A robot's hollow joint motor needs a rear closure that also carries its shaft and brake. Everything is measured rearward from the motor barrel's end face.

- The aluminium barrel is 136 mm across, with a 115.06 mm bore open at its end and four M4 threads on a 126 mm circle.
- The shaft's rear bearing, 45 × 58 × 7, lies from 0 to 7 mm. A wave spring behind it, 2 mm high when fitted, pushes it forward with 140 N. The shaft runs on through the shield to the brake, 45 mm across as far as 11 mm.
- The brake is 84 mm across and starts at 11 mm. It must be centred, and comes with three M4 screws on a 74 mm circle that reach 7 mm past it. It holds 6.5 Nm.
- The motor's terminal block, 13 mm wide, sticks out at one side from a radius of 55 mm to a radius of 67.5 mm, and reaches 5 mm rearward; its plug goes in from behind. Counted from the block, the barrel's evenly spaced threads start at 45° and the brake's screws at 60°.
- Dry inside, warm from the motor. Quantity: 2,000 a year.

Bearing, barrel and brake all have to share one axis, which makes this a turned part. 6061-T6 is strong enough for a 140 N spring and a 6.5 Nm brake, and it matches the barrel's expansion.

A 2 mm high pilot enters the barrel's bore. The bearing's seat opens to the same side and is 9 mm deep: 7 for the bearing and 2 for the squeezed spring, which bears on a 2 mm floor. The bearing can slide there, so the spring takes up the shaft's growth.

The rim is only 5 mm thick, so the M4 screws stay short. Toward the middle the shield is 11 mm thick, which gives the brake's screws their thread without breaking through. A lip 1.5 mm high centres the brake. A 14 mm wide slot, open to the edge, clears the terminal block and leaves its plug in reach.

The part in FreeCAD (millimetres):

```python
"""Large end shield. The barrel's end face lies at z = -25, rearward is -z, and the terminal block is toward +x."""

import math
import FreeCAD as App
import Part
from FreeCAD import Vector

PITCH = {2.5: 0.45, 3: 0.5, 4: 0.7, 5: 0.8, 6: 1, 8: 1.25, 12: 1.75}
CLEAR = {2.5: 2.9, 3: 3.4, 4: 4.5, 5: 5.5, 6: 6.6, 8: 9, 12: 14}
DRILL_POINT = 140
PILOT_PLAY = 0.025
BOND_GAP = 0.03
BEARING_PLAY = 0.005
GEAR_PLAY = 0.01
MOTOR_FLOOR = 13
BEARING_WIDTH = 7
SHIELD_RIM, SHIELD, ENCODER_LENGTH = 5, 11, 8
SPRING_ROOM = 2
NOTCH_CORNER = 3.5

stator = 57.5  # frameless motor
stator_length = 34
barrel = 68
shield_screw = 4
notch = 14
journal = 22.5  # hollow shaft and its bearings
bearing = 29
brake = 42
brake_length = 18
brake_screw = 4

stator_back = MOTOR_FLOOR - 1 - stator_length
barrel_end = stator_back - 3
shield_back = barrel_end - SHIELD
brake_back = shield_back - brake_length
back = brake_back - ENCODER_LENGTH
shield_bolts = barrel - 5
brake_bolts = brake - brake_screw - 1


def polar(r, angle):
    return r * math.cos(math.radians(angle)), r * math.sin(math.radians(angle))


def circle_of(r, count, start=0):
    return [polar(r, start + k * 360 / count) for k in range(count)]


def traced(outline):
    """A turned outline of (radius, z) as points on the XZ plane. A third number at a corner chamfers it."""
    path = []
    for before, here, after in zip(outline[-1:] + outline[:-1], outline, outline[1:] + outline[:1]):
        corner = Vector(here[0], 0, here[1])
        if len(here) == 2:
            path.append(corner)
            continue
        for other in (before, after):
            leg = Vector(other[0], 0, other[1]) - corner
            leg.normalize()
            path.append(corner + leg * here[2])
    return path


def turned(outline):
    """Revolves an outline of (radius, z) about the z axis."""
    path = traced(outline)
    section = Part.Face(Part.makePolygon(path + path[:1]))
    return section.revolve(Vector(0, 0, 0), Vector(0, 0, 1), 360)


def block(corner_point, length, width, height, corner):
    """A box with rounded upright edges."""
    box = Part.makeBox(length, width, height, corner_point)
    upright = [e for e in box.Edges if e.BoundBox.ZLength > height / 2]
    return box.makeFillet(corner, upright)


def tapped(x, y, z, d, depth):
    """The cutters of a blind tapped hole that goes up from z."""
    core = round(d - PITCH[d], 2) / 2
    deep = depth + 2 * PITCH[d]
    point = core / math.tan(math.radians(DRILL_POINT / 2))
    return [Part.makeCylinder(d / 2, depth, Vector(x, y, z)),
            Part.makeCylinder(core, deep, Vector(x, y, z)),
            Part.makeCone(core, 0, point, Vector(x, y, z + deep))]


def end_shield_outline():
    face, seat = barrel_end, barrel_end - BEARING_WIDTH - SPRING_ROOM
    pilot, nest = stator + BOND_GAP - GEAR_PLAY, brake + 2 * PILOT_PLAY
    return [(stator - 2.5, face + 2), (pilot, face + 2, 0.5), (pilot, face), (barrel, face), (barrel, face - SHIELD_RIM, 0.5),
            (brake + 1.6, face - SHIELD_RIM), (brake + 1.6, shield_back - 1.5), (nest, shield_back - 1.5, 0.3),
            (nest, shield_back), (journal + 3, shield_back),
            (journal + 3, seat), (bearing + BEARING_PLAY, seat), (bearing + BEARING_PLAY, face, 0.5), (stator - 2.5, face)]


shield = turned(end_shield_outline())
shield = shield.cut(block(Vector(stator - 3.5, -notch / 2, back), 2 * notch, notch, -back, NOTCH_CORNER))

# shield screws
for x, y in circle_of(shield_bolts, 4, 45):
    shield = shield.cut(Part.makeCylinder(CLEAR[shield_screw] / 2, SHIELD_RIM, Vector(x, y, barrel_end - SHIELD_RIM)))

# brake screws
screw_length = 25
thread = round(screw_length - brake_length + 1.6 * PITCH[brake_screw], 1)
for x, y in circle_of(brake_bolts, 3, 60):
    for cutter in tapped(x, y, shield_back, brake_screw, thread):
        shield = shield.cut(cutter)

result = shield
Part.show(result)
```
